A servo motor turns a robot's forearm through a spur stage and a hollow reducer. This part is the driven gear of that stage.

- Mating pinion: module 1.5, 26 teeth, 20° pressure angle, face 20 mm wide, shaft 85.5 mm away. Its face starts level with the shoulder of the wheel's seat and runs toward the bearing.
- Pinion torque: 14.3 N m at peak; speed up to 4,500 rpm, reversing constantly.
- Seat: a 53 mm journal with a shoulder flange 76 mm across, which has six M5 threads on a 66 mm circle.
- A bearing stands 28 mm from that shoulder. Gear and fastening must stay short of it.
- The housing leaves 152 mm diameter for 22 mm from the shoulder. From there its opening tapers from 80 mm to 76 mm at 25 mm.
- The reducer behind it has a ratio of 32.5. Play at the forearm must stay negligible.
- It runs in grease. Yearly need: 400.

The centre distance and pinion fix 88 teeth: 1.5 × (26 + 88) / 2 = 85.5 mm. The tip diameter is 135 mm, clear of the housing.

At peak the tooth force is 14.3 / 0.0195 = 733 N. Bending is light over an 18 mm face, but constant reversing at speed calls for a hard flank. The wheel is turned and hobbed from 16MnCr5, then case-hardened and ground.

The teeth are 0.06 mm thin for backlash. If the pinion's are too, 0.12 mm at 66 mm radius becomes under 0.06 mrad after the reducer.

The face is 2 mm narrower than the pinion's, but level with it at the shoulder. A pinion up to 2 mm too far from the bearing keeps the full contact. One that sits nearer to the bearing loses as much as it is out: 0.5 mm costs 3% of the face, which this light load allows. Six 5.5 mm holes take screws into the flange. With 5 mm heads the stack is 23 mm, which leaves 5 mm to the bearing. The heads span 66 + 8.5 = 74.5 mm, and the housing still leaves 78 mm where they end. The web stays solid, since the wheel is only 18 mm thick.

The model, in build123d:

```python
"""Roll wheel."""

import math
from typing import NamedTuple
from build123d import *

Z = Vector(0, 0, 1)
DRAFT = 2
LEAD = 0.8  # lead-in chamfer of a seat
PITCH = {3: 0.5, 4: 0.7, 5: 0.8, 6: 1, 8: 1.25, 10: 1.5, 12: 1.75, 16: 2}
TAP_DRILL = {3: 2.5, 4: 3.3, 5: 4.2, 6: 5, 8: 6.8, 10: 8.5, 12: 10.2, 16: 14}
DRILL_POINT, BLIND = 118, ("tap", "ream", "way", "gallery")  # holes of these kinds end in the drill's point
CLEARANCE = {3: 3.4, 4: 4.5, 5: 5.5, 6: 6.6, 8: 9, 10: 11, 12: 13.5, 16: 17.5, 20: 24}
KEYS = {14: (5, 5, 16, 3), 16: (5, 5, 16, 3), 19: (6, 6, 25, 3.5), 24: (8, 7, 40, 4), 35: (10, 8, 50, 5)}  # DIN 6885: width, height, length, depth in the shaft
PLUG_M = 10
GLAND_M = 12
GALLERY_THREAD = 12
FINE_PITCH = {PLUG_M: 1, GLAND_M: 1.5}
STAGES = {1: (2, 30, 124, 22), 4: (1.5, 26, 88, 18), 6: (1.5, 26, 38, 18)}
BACKLASH = 0.06  # off each gear's teeth
WHEEL_SEAT = {1: (84, 34), 4: (53, 28), 6: (16, 19)}  # bore, and length up to the bearing: a wheel slides on over the smaller journal
TWIST_HUB = 20
WHEEL_BOLTS = {1: (104, 6, 8), 4: (66, 6, 5)}


def polar(r, angle):
    return r * math.cos(math.radians(angle)), r * math.sin(math.radians(angle))


def circle_of(pcd, n, start=0, at=(0, 0)):
    return [(at[0] + x, at[1] + y) for x, y in (polar(pcd / 2, start + 360 * k / n) for k in range(n))]


def outline(*corners):
    """A polygon; a third number rounds that corner."""
    with BuildSketch() as sketch:
        Polygon(*[c[:2] for c in corners], align=None)
        for x, y, *radius in corners:
            if radius:
                fillet(sketch.vertices().sort_by_distance((x, y, 0))[0], radius[0])
    return sketch.sketch


def oblong(w, h, r=None, at=(0, 0)):
    """A rectangle with round corners, or with round ends."""
    with BuildSketch() as sketch:
        with Locations(at):
            if r:
                RectangleRounded(w, h, r)
            else:
                SlotOverall(max(w, h), min(w, h), rotation=90 * (h > w))
    return sketch.sketch


def arc_slot(r, w, angle, half):
    with BuildSketch() as sketch:
        SlotArc(CenterArc((0, 0), r, angle - half, 2 * half), w)
    return sketch.sketch


def turned(*profile, at=Plane.XY):
    """A solid of revolution about the z of a plane, from (radius, z) corners."""
    with BuildPart() as part:
        revolve(Plane.XZ * outline(*profile), Axis.Z)
    return at * part.part


def capped(profile):
    """Closes a profile on the axis."""
    return [(0, profile[0][1]), *profile, (0, profile[-1][1])]


def prism(sketch, at, height, draft=DRAFT, edge=0):
    """A sketch drawn out of a plane, narrowing by its draft, with a rounded top edge."""
    with BuildPart() as part:
        extrude(at * sketch, height, dir=at.z_dir, taper=draft)
        if edge:
            fillet(part.faces().sort_by(Axis(at.origin, at.z_dir))[-1 if height > 0 else 0].edges(), edge)
    return part.part


def gear_outline(module, teeth):
    """Involute teeth of 20 degrees, the first along x."""
    pitch, pressure = module * teeth / 2, math.radians(20)
    base, tip, root = pitch * math.cos(pressure), pitch + module, pitch - 1.25 * module
    involute = lambda r: math.tan(a := math.acos(min(base / r, 1))) - a
    half = lambda r: math.degrees((math.pi * module / 2 - BACKLASH) / (2 * pitch) + involute(pitch) - involute(r))
    radii = [root, (root + pitch) / 2 + 0.1 * module, pitch + 0.2 * module, tip]
    step = 360 / teeth
    flanks = [Edge.make_spline([Vector(polar(r, s * half(r))) for r in radii]) for s in (-1, 1)]
    tooth = [flanks[0], Edge.make_three_point_arc(polar(tip, -half(tip)), (tip, 0), polar(tip, half(tip))), flanks[1], Edge.make_line(polar(root, half(root)), polar(root, step - half(root)))]
    return Face(Wire([edge.rotate(Axis.Z, k * step) for k in range(teeth) for edge in tooth]))


class Bore(NamedTuple):
    """A round face, recess or seat. inner: the diameter inside which there is nothing to cut."""
    name: str
    d: float
    floor: float
    top: float
    inner: float = 0
    at: tuple = (0, 0)
    fit: bool = False  # H7, with a lead-in at its top


class Flat(NamedTuple):
    """A rectangular face or pocket with round corners."""
    name: str
    w: float
    h: float
    floor: float
    top: float
    at: tuple = (0, 0)
    angle: float = 0
    r: float = 10


class ArcSlot(NamedTuple):
    """A slot with round ends on a circle about the side's origin; it reaches half degrees to either side of angle."""
    name: str
    r: float
    w: float
    angle: float
    half: float
    floor: float
    top: float


class Holes(NamedTuple):
    """kind: drill, ream, tap (blind), tap through, port (fine thread, through), way (plain and blind), gallery (a long way with a port's thread at its mouth) or counterbore."""
    name: str
    kind: str
    d: float
    points: list
    top: float
    depth: float


class Side(NamedTuple):
    name: str
    plane: Plane
    cuts: list


def drilled_depth(holes):
    return holes.depth + (3 * PITCH[holes.d] if holes.kind == "tap" else 0)


def removed(side):
    """The solids that a side's features take away."""
    for cut in side.cuts:
        if isinstance(cut, Bore):
            r = cut.d / 2
            mouth = [(r, cut.top - LEAD), (r + LEAD, cut.top)] if cut.fit else [(r, cut.top)]
            yield turned(*capped([(r, cut.floor), *mouth]), at=Plane(side.plane.location * Pos(*cut.at)))
        elif isinstance(cut, Flat):
            shape = oblong(cut.w, cut.h, cut.r if 2 * cut.r < min(cut.w, cut.h) else None)
            yield prism(shape, Plane(side.plane.location * Pos(*cut.at, cut.floor) * Rot(0, 0, cut.angle)), cut.top - cut.floor, 0)
        elif isinstance(cut, ArcSlot):
            yield prism(arc_slot(cut.r, cut.w, cut.angle, cut.half), side.plane.offset(cut.floor), cut.top - cut.floor, 0)
        else:
            for point in cut.points:
                shoulder, end = cut.top - (GALLERY_THREAD if cut.kind == "gallery" else cut.depth), cut.top - drilled_depth(cut)
                core = (TAP_DRILL[cut.d] if cut.kind == "tap" else cut.d - FINE_PITCH[cut.d] if cut.kind == "gallery" else cut.d) / 2
                wall = [(cut.d / 2, cut.top), (cut.d / 2, shoulder), *[(core, shoulder), (core, end)] * (end < shoulder)]
                tip = end - core / math.tan(math.radians(DRILL_POINT / 2)) * (cut.kind in BLIND)
                yield turned((0, tip), *wall[::-1], (0, cut.top), at=Plane(side.plane.location * Pos(*point)))


def machine(sides):
    """Cuts the features of these sides from the part that is being built."""
    for side in sides:
        add(list(removed(side)), mode=Mode.SUBTRACT)


def ring_of(outside, inside):
    return turned(*outside, *inside[::-1])


def broken(d, z0, z1, edge):
    """A cylinder's side between two chamfers; a negative edge gives a bore's lead-ins."""
    return [(d / 2 - edge, z0), (d / 2, z0 + abs(edge)), (d / 2, z1 - abs(edge)), (d / 2 - edge, z1)]


def keyway_top(shaft):
    _, height, _, depth = KEYS[shaft]
    return shaft / 2 + height - depth + 0.3


def keyway(shaft, z0, z1):
    return Solid.make_box(keyway_top(shaft), KEYS[shaft][0], z1 - z0, Plane((0, -KEYS[shaft][0] / 2, z0)))


def wheel_blank(k):
    module, _, teeth, width = STAGES[k]
    bore, length = WHEEL_SEAT[k]
    rim = broken(module * (teeth + 2), 0, width, 1)
    if k in WHEEL_BOLTS:
        return rim, broken(bore, 0, width, -0.5)
    return [*rim, (TWIST_HUB / 2, width), (TWIST_HUB / 2, length)], broken(bore, 0, length, -0.5)


def wheel_sides(k):
    pcd, n, m = WHEEL_BOLTS[k]
    width = STAGES[k][3]
    return [Side("hub side", Plane.XY.offset(width), [Holes("screws", "drill", CLEARANCE[m], circle_of(pcd, n), 0, width)])]


def toothed(blank, module, teeth, start, end):
    with BuildPart() as gear:
        add(ring_of(*blank))
        gaps = Face(Wire.make_circle(module * teeth), [gear_outline(module, teeth).outer_wire()])
        extrude(Plane.XY.offset(start) * gaps, end - start, dir=Z, mode=Mode.SUBTRACT)
    return gear.part


k = 4

module, _, teeth, width = STAGES[k]
with BuildPart() as gear:
    add(toothed(wheel_blank(k), module, teeth, 0, width))
    if k in WHEEL_BOLTS:
        machine(wheel_sides(k))
    else:
        add(keyway(WHEEL_SEAT[k][0], -1, 100), mode=Mode.SUBTRACT)

result = gear.part
```
